We need the horizontal member that joins two legs of a probe station's stand. The legs' facing sides are 510 mm apart and 90 mm wide, and the member is welded between them. Measure along it from its middle.

On its inner face, at the middle, sits the end plate of a cross tie, 90 x 56 mm, with M8 threads 31 mm either side of the middle. The bolts come from the outside and are tightened fully. An air regulator of 0.3 kg hangs on the inner face of one of the four, by two M5 screws at 92 and 152 mm from the middle. All four should be interchangeable.

When the truck jolts the station at 0.5 g, each end sees about 135 N m, bending it in the upright plane. It stands in a dry lab. 160 a year.

The ends see the bending, so depth matters. Rectangular tube in S235, 50 x 25 x 2 mm and set on edge, has a section modulus of about 3,400 mm³. 135 N m then gives under 40 MPa at the welds. It is sawn to 510 mm, drilled in a jig and powder-coated after welding.

Fully tightened M8 bolts would crush a 2 mm wall. The outer face therefore has 12.2 mm holes, which let a 12 mm spacer sleeve through to bear on the inside of the inner wall. The inner face has only 9 mm holes for the bolts. The tie's plate is then clamped against one wall, and the tube carries no squeeze.

The regulator's seats are two 7 mm holes for M5 rivet nuts, since 2 mm is too thin for a useful thread. All four braces get them, so one jig and one part number serve.

The part in FreeCAD (millimetres):

```python
"""Brace. Lies along z; +y is the inner side, with the regulator's seat."""

import FreeCAD as App
import Part
from FreeCAD import Vector

LEFT = Vector(0, 1, 0)
RIGHT = Vector(0, -1, 0)
BOTH = (-1, 1)
CLEAR = {2.5: 2.9, 3: 3.4, 4: 4.5, 5: 5.5, 6: 6.6, 8: 9, 10: 11}  # clearance holes
LEG_DX = 300
LEG = 90
BRACE_W, BRACE_H, TUBE_WALL, TUBE_R = 25, 50, 2, 3
BRACE_L = 2 * LEG_DX - LEG
TIE_BOLT_DX = 31
CRUSH_D, RIVET_NUT = 12, {5: (7, 12), 8: (11, 16)}
REGULATOR_X = -122
REGULATOR_DX = 30


def drill(shape, points, normal, diameter, depth):
    return shape.cut([Part.makeCylinder(diameter / 2, depth, Vector(*p), normal * -1) for p in points])


def slab(length, width, thickness, radius, centre):
    x, y, z = centre
    box = Part.makeBox(length, width, thickness, Vector(x - length / 2, y - width / 2, z))
    corners = [e for e in box.Edges if e.BoundBox.ZLength > thickness / 2]
    return box.makeFillet(radius, corners)


def box_tube(width, height, wall, radius, length):
    """Hollow section along z, centred on the origin."""
    outer = slab(width, height, length, radius, (0, 0, -length / 2))
    inner = slab(width - 2 * wall, height - 2 * wall, length, radius - wall, (0, 0, -length / 2))
    return outer.cut(inner)


brace = box_tube(BRACE_H, BRACE_W, TUBE_WALL, TUBE_R, BRACE_L)
brace = drill(brace, [(0, BRACE_W / 2, s * TIE_BOLT_DX) for s in BOTH], LEFT, CLEAR[8], TUBE_WALL)
brace = drill(brace, [(0, -BRACE_W / 2, s * TIE_BOLT_DX) for s in BOTH], RIGHT, CRUSH_D + 0.2, TUBE_WALL)
brace = drill(brace, [(0, BRACE_W / 2, REGULATOR_X + s * REGULATOR_DX) for s in BOTH], LEFT, RIVET_NUT[5][0], TUBE_WALL)

result = brace.removeSplitter()
Part.show(result)
```
